The lens frame of a folding camera slides up and down between two of these, one on each side. Heights are from the tilt axis at the foot, a steel pin of 3.97 mm. The frame is 10 mm thick, and each of its side faces carries a brass strip, 1 mm thick and 8.4 mm wide, that lies against the part. An M3 bolt sticks out of each side and must clamp at any height from 62.5 to 118 mm. At 46 mm, an M3 stud must stand outward to hold a bracing strut. When the camera folds, a wall comes 124 mm from the axis. Pointing straight down, lens and frame pull with 8 N at up to 128 mm, shared by the pair. It must guide the frame without rattle and stand outdoor use. We make 400 a year.

Guiding and stiffness can come from one shape. I make a shallow channel from 1 mm brass, 10.5 mm wide inside, so its flanges hold the 10 mm frame with 0.25 mm on each side. A flat strip would need separate guides and would flex sideways.

It is 123 mm long, just short of the wall. A 3.2 mm slot lets the bolt travel from 62.5 to 118 mm. The strut's stud sits in a 3 mm hole at 46 mm, where the bending is greatest: 4 N x 82 mm = 328 N mm on a section modulus of about 53 mm³, or 6 MPa.

The pivot hole is reamed to 4 mm, for 0.03 mm of play. A round lug of 3.8 mm radius carries it past the channel's end. The blank is laser-cut, bent on a brake and chromed; no die is needed.

CAD program (CadQuery, mm):

```python
"""Upright."""

import cadquery as cq

LEAF_T = 1.0
BEND = 0.8  # inside radius, in thicknesses
STUD_D = 3
SLOT_W = 3.2
PIVOT_D = 4
UPRIGHT_H = 123
UPRIGHT_FLANGE = 4.2
UPRIGHT_PLAY = 0.5
UPRIGHT_SLOT = (62.5, 118)
TILT_AT = 46
FRAME_T = 10

inside = FRAME_T + UPRIGHT_PLAY
bottom = LEAF_T - UPRIGHT_FLANGE

channel = (
    cq.Workplane("XY", origin=(0, UPRIGHT_H / 2, bottom))
    .box(inside + 2 * LEAF_T, UPRIGHT_H, UPRIGHT_FLANGE, centered=(True, True, False))
    .edges("|Y and >Z")
    .fillet((BEND + 1) * LEAF_T)
)
hollow = (
    cq.Workplane("XY", origin=(0, UPRIGHT_H / 2, bottom))
    .box(inside, UPRIGHT_H, -bottom, centered=(True, True, False))
    .edges("|Y and >Z")
    .fillet(BEND * LEAF_T)
)
pivot_end = cq.Workplane("XY").circle(3.8).extrude(LEAF_T)

slot = (
    cq.Workplane("XY")
    .center(0, sum(UPRIGHT_SLOT) / 2)
    .rect(SLOT_W, UPRIGHT_SLOT[1] - UPRIGHT_SLOT[0] + STUD_D)
    .extrude(LEAF_T)
    .edges("|Z")
    .fillet(0.5)
)
pivot_hole = cq.Workplane("XY").circle(PIVOT_D / 2).extrude(LEAF_T)
tilt_hole = cq.Workplane("XY").center(0, TILT_AT).circle(STUD_D / 2).extrude(LEAF_T)

result = (
    channel.cut(hollow)
    .union(pivot_end)
    .cut(slot)
    .cut(pivot_hole)
    .cut(tilt_hole)
)
```
